Frames pushed into a cassette must stop against two upright members at the rear. This is one of them; 3,000 are needed a year.

- It stands between two level aluminium plates whose facing sides are 186.94 mm apart.
- The lower plate, 4.76 mm thick, has a reamed hole of 3.00 mm, which must hold the part fast.
- The upper plate, 3.26 mm thick there, has a 3.1 mm hole in line with it. This plate is lowered over the part afterwards, and the part must not stand out above it.
- Up to 37 steel frames lean on it along its length, 22 N in all, when the cassette lies on its back. It may bow by 0.5 mm.
- It may reach 3.5 mm from the holes' axis; beyond that the frames would stick out at the front.
- It is washed in water and isopropanol.

A plain round bar with a spigot at each end does the job. It is turned from bright 303 stainless bar, which cuts freely and needs only passivating.

At 5 mm diameter, 22 N spread over its length bows it by 5 × 22 × 186.6³ / (384 × 193,000 × 30.7) = 0.31 mm. A 4 mm bar would bow 0.77 mm and fail the limit.

The body is 186.64 mm long between its shoulders, 0.3 mm less than the gap, so the plates never clamp on it. The shoulders trap it between them.

Both spigots are 3.025 mm in diameter and 3 mm long. That is a press fit of 0.025 mm below and a loose fit above, so the ends are alike and the rod cannot go in upside down. The upper spigot enters its plate by 2.7 mm and stays below the top face. Chamfers of 0.3 mm lead the ends in.

CAD program (CadQuery, mm):

```python
"""Stop rod. A rod with a spigot at each end, about its middle."""

import cadquery as cq

PLATE_T = 4.76
GROOVE_PLAY = 0.3  # the plates' play in the grooves of the side walls; the body is shorter than the gap by as much
TOP_Z, BOTTOM_Z = 198.5, 6.8  # middle planes
STOP_D, STOP_L = 5, TOP_Z - BOTTOM_Z - PLATE_T - GROOVE_PLAY  # between the shoulders
SPIGOT_D, SPIGOT_L, SPIGOT_CHAMFER = 3.025, 3, 0.3  # pressed into the bottom plate, free in the top plate

rod = (
    cq.Workplane("XY")
    .cylinder(STOP_L + 2 * SPIGOT_L, SPIGOT_D / 2)
    .edges("%CIRCLE")
    .chamfer(SPIGOT_CHAMFER)
    .union(cq.Workplane("XY").cylinder(STOP_L, STOP_D / 2))
)

result = rod
```
